A floor-standing machine rests on two hollow sheet-steel legs. At each leg end this part takes the threads of a levelling foot and a castor, which the 3 mm leg floor cannot hold.

- Lies inside the leg on its floor. The leg is 134 wide inside, with the foot's axis in the middle and the end wall 32 from that axis.
- Foot: M16, at the datum.
- Castor: four M6 screws from below on a 52 x 52 square, centred 30 to one side of the datum and 95 along the leg.
- Two of the four corners need the mirror image; one part number should serve all.
- Load: 490 kg in all. On an uneven floor two feet may carry it, 2.4 kN each, with sideways pushes while the machine is moved.
- Becomes a permanent part of the painted leg.
- 1200 a year.

Three millimetres of leg floor would give an M16 thread one and a half turns. A 20 mm plate gives it ten, so the foot also stays upright when the machine is pushed sideways with 2.4 kN on it.

I cut the plate by laser from S235, which welds readily to the leg, and drill and tap the holes on a drill press. It is 126 wide in the 134 channel, leaving 4 a side to clear the bends. No welding torch reaches the leg floor through a gap 4 wide and 20 deep, so the plate is welded to the floor across its two ends, before the leg's end wall and inner side close it in. It runs from 25 in front of the foot to 140 behind it, so one piece takes both the foot and the castor. The outermost M6 threads keep 4 mm of steel to the edge.

All five threads go right through and both faces are plain. Turned over, the plate becomes its own mirror image and serves all four corners. The threads are masked before powder coating.

CAD program (build123d, mm):

```python
"""Foot plate."""

from build123d import *

X, Y, Z = Vector(1, 0, 0), Vector(0, 1, 0), Vector(0, 0, 1)
CUT = Mode.SUBTRACT
BASE_D = 1200
LEG_X = 872
FOOT_Y = (95, 1105)
CASTOR_X = 842
CASTOR_Y = (190, 1010)
CASTOR_HOLES = 52
FOOT_PLATE = (126, 165, 20)


def at(x=0, y=0, z=0, way=Z, across=None):
    """A place whose z points along way and whose x points across."""
    return Plane((x, y, z), across or (Y if abs(way.X) > 0.9 else X), way).location


def square_to(axis, level):
    """The sketch plane at that level of an axis: (y, z) on X, (x, z) on Y, (x, y) on Z."""
    return Plane.YZ.offset(level) if axis == X else Plane.XZ.offset(-level) if axis == Y else Plane.XY.offset(level)


def corners(w, h=None, x=0, y=0):
    return [(x + u * w / 2, y + v * (h or w) / 2) for u, v in ((-1, -1), (1, -1), (1, 1), (-1, 1))]


def prism(axis, outline, start, end, radius=0, mode=Mode.ADD):
    """Sketches an outline, rounds its corners and extrudes it along an axis."""
    with BuildSketch(square_to(axis, start)) as profile:
        Polygon(*outline, align=None)
        if radius:
            fillet(profile.vertices(), radius)
    extrude(profile.sketch, end - start, dir=axis, mode=mode)


def span(size, middle=0):
    return middle - size / 2, middle + size / 2


def bosses(points, way, d, length, mode=Mode.ADD, on=Location()):
    with Locations(*[on * at(*p, way) for p in points]):
        Cylinder(d / 2, length, align=(Align.CENTER, Align.CENTER, Align.MIN), mode=mode)


def holes(points, way, d, depth, on=Location()):
    bosses(points, way, d, depth, CUT, on)


def foot_holes(end):
    """Where the foot and the castor's screws lie at one end of a leg, from the leg's middle. The castor is on the +x side."""
    return (0, FOOT_Y[end] - BASE_D / 2), corners(CASTOR_HOLES, CASTOR_HOLES, LEG_X - CASTOR_X, CASTOR_Y[end] - BASE_D / 2)


(_, foot), castor = foot_holes(0)
w, length, t = FOOT_PLATE
with BuildPart() as plate:
    prism(Z, corners(w, length, 0, length / 2 - 25), *span(t), 5)
    holes([(0, 0, -t / 2)], Z, 16, t)
    holes([(x, y - foot, -t / 2) for x, y in castor], Z, 6, t)

result = plate.part
```
